Two of these plates, side by side on one hub, make the rocking lever that lifts a breaker's contact. Zero is the pivot; x runs to the rear, y up, with the breaker open.

The hub's seat is 18.04 across and is pressed in. Three pins of 9.95 pass through both plates: a drive link at (−134.1, 28.1), an opening spring at (−63.5, 9.2) and the contact rod at (52.5, −7.0). The lever swings 15.2°, front end down. Closed, the pair carries 2,430 N down on the rear pin, 430 N up from the spring and 1,130 N down from the link.

Each plate's inner face is 13 from the centre plane, and pin heads begin at 17.3. The floor is at y = −24. A spring seat 40 across, centred at x = 53, has its underside at y = 9 when open. 7,200 plates a year.

The moment is greatest at the pivot: 2,430 N x 52.5 mm = 128 N m for the pair. I make the plate 4 mm thick, which fits under the pin heads, and 36 high round the 18 mm hub hole. The net section of both plates is 1,510 mm³, so the stress is about 85 MPa. S355 carries that with a wide reserve.

From there both arms taper to eyes 22 across. The taper keeps the rear arm just under the spring seat, and the front eye about 5 mm off the floor when closed.

The outline is some 210 long, and I leave it on the laser instead of building a blanking tool that size. The hub hole and the three 10 mm holes are reamed in one jig, because the two plates of a pair must match or the pins will bind. Then they are zinced.

The part in FreeCAD (millimetres):

```python
"""Pole lever."""

import math
import FreeCAD as App
import Part
from FreeCAD import Vector

ORIGIN = Vector(0, 0, 0)


def polar(radius, angle):
    return Vector(radius * math.cos(math.radians(angle)), radius * math.sin(math.radians(angle)), 0)


def heading(way):
    return math.degrees(math.atan2(way.y, way.x))


def turned(point, angle, centre=ORIGIN):
    return centre + App.Rotation(Vector(0, 0, 1), angle).multVec(point - centre)


def meet(a, from_a, b, from_b, side):
    """The point at these distances from a and b, left (1) or right (-1) of the way from a to b."""
    span = (b - a).Length
    return a + polar(from_a, heading(b - a) + side * math.degrees(math.acos((span**2 + from_a**2 - from_b**2) / (2 * span * from_a))))


PLATE = 4
POLE_Y = 315
MAIN = Vector(130, 130, 0)
MAIN_SWING = 52
ARM, ARM_ANGLE, LINK, LEVER_FRONT = 45, 207.5, 62, 137  # shut, arm and link stay 14 degrees short of straight: the springs of the breaker's three poles together open them with 37 N m
EYE_R = 11
PIN_D = 10
HUB_SEAT = 18
PIVOT = Vector(262, 32, 0)
KNEE = MAIN + polar(ARM, ARM_ANGLE)
TOE, TOE_SHUT = (meet(turned(KNEE, swing, MAIN), LINK, PIVOT, LEVER_FRONT, -1) for swing in (0, MAIN_SWING))
LEVER_SWING = (heading(TOE_SHUT - PIVOT) - heading(TOE - PIVOT)) % 360
HEEL = PIVOT + polar(POLE_Y - PIVOT.x, -LEVER_SWING / 2)
OPENING_PIN = PIVOT + turned(Vector(64, 4, 0), heading(TOE - PIVOT))


def outline(*corners):
    """A face bounded by tangents round circles (centre, radius), anticlockwise."""
    pairs = list(zip(corners, corners[1:] + corners[:1]))
    normals = [heading(b - a) - math.degrees(math.acos((ra - rb) / (b - a).Length)) for (a, ra), (b, rb) in pairs]
    edges = []
    for k, ((a, ra), (b, rb)) in enumerate(pairs):
        start, end = normals[k - 1], normals[k]
        half = (end - start) % 360 / 2
        edges.append(Part.Arc(a + polar(ra, start), a + polar(ra, start + half), a + polar(ra, end)).toShape())
        edges.append(Part.makeLine(a + polar(ra, end), b + polar(rb, end)))
    return Part.Face(Part.Wire(edges))


def plate(face, thickness, holes=()):
    """A flat piece with round holes (centre, diameter)."""
    piece = face.extrude(Vector(0, 0, thickness))
    for centre, diameter in holes:
        piece = piece.cut(Part.makeCylinder(diameter / 2, thickness, centre))
    return piece


toe, heel = TOE - PIVOT, HEEL - PIVOT

result = plate(outline((toe, EYE_R), (ORIGIN, 18), (heel, EYE_R), (ORIGIN, 18)), PLATE, [(ORIGIN, HUB_SEAT), *[(p, PIN_D) for p in (toe, heel, OPENING_PIN - PIVOT)]])
Part.show(result)
```
